- A welding table carries the return current and must stay insulated from the drive under it. This piece keeps one of the table's holding screws, and its washer, from touching the table.
- Datum: the table's underside; up is plus.
- Table: steel, with a 14 mm hole from 0 to 6 mm and a 34 mm counterbore above that.
- Screw: M10, on the hole's axis. Its steel washer is 30 mm outside and 2.5 mm thick, with its lower face at 8 mm.
- Under the table lies an insulating disc, which the screw also passes.
- The piece carries the screw's full clamping force; the table's torque goes through separate pins.
- Below 113 V, warm, some dust.
- Eight to a table, 3,200 a year.

The screw can touch the table in two places: under its washer and along its shank. A flanged bush covers both.

The flange fills the 2 mm between the counterbore's floor and the washer. At 33 mm it is wider than the 30 mm washer, so no edge of the washer can reach the steel. The spigot is 13.8 mm in the 14 mm hole and 5 mm long, so it ends 1 mm above the table's underside, where the insulating disc takes over. The 10.4 mm bore passes the M10 screw and leaves a 1.7 mm wall.

A spigot of the hole's full 6 mm has no length to spare: if it comes out 0.1 mm long, or the steel under the counterbore 0.1 mm thin, it stands on the disc and takes the clamping force on its chamfered end, about 42 mm², before the flange clamps the table. At 5 mm it stays clear of the disc, and the flange takes the whole force. In the last millimetre of the hole the bore still holds the screw at least 1.7 mm off the steel.

The flange is squeezed for the table's whole life, so I use phenolic laminate, which creeps less than a thermoplastic. Between washer and steel it bears on about 550 mm², so each kilonewton of clamping force adds only 1.8 MPa. It is turned from rod in one clamping, and no mould has to be paid for.

The part in CadQuery (millimetres):

```python
"""Screw bush. Drawn upside down: z = 0 is the flange's face under the washer, 8 above the table's underside, and z runs down toward the spigot's end."""

import cadquery as cq

TABLE_SINK = 34
LEAD = 0.3  # chamfer

result = (
    cq.Workplane("XY")
    .circle((TABLE_SINK - 1) / 2)
    .extrude(2)
    .faces(">Z")
    .edges()
    .chamfer(LEAD)
    .faces(">Z")
    .workplane()
    .circle(13.8 / 2)
    .extrude(5)  # the spigot ends 1 short of the insulating disc
    .faces(">Z")
    .workplane()
    .hole(10.4)
    .faces("<Z or >Z")
    .edges()
    .chamfer(LEAD)
)
```
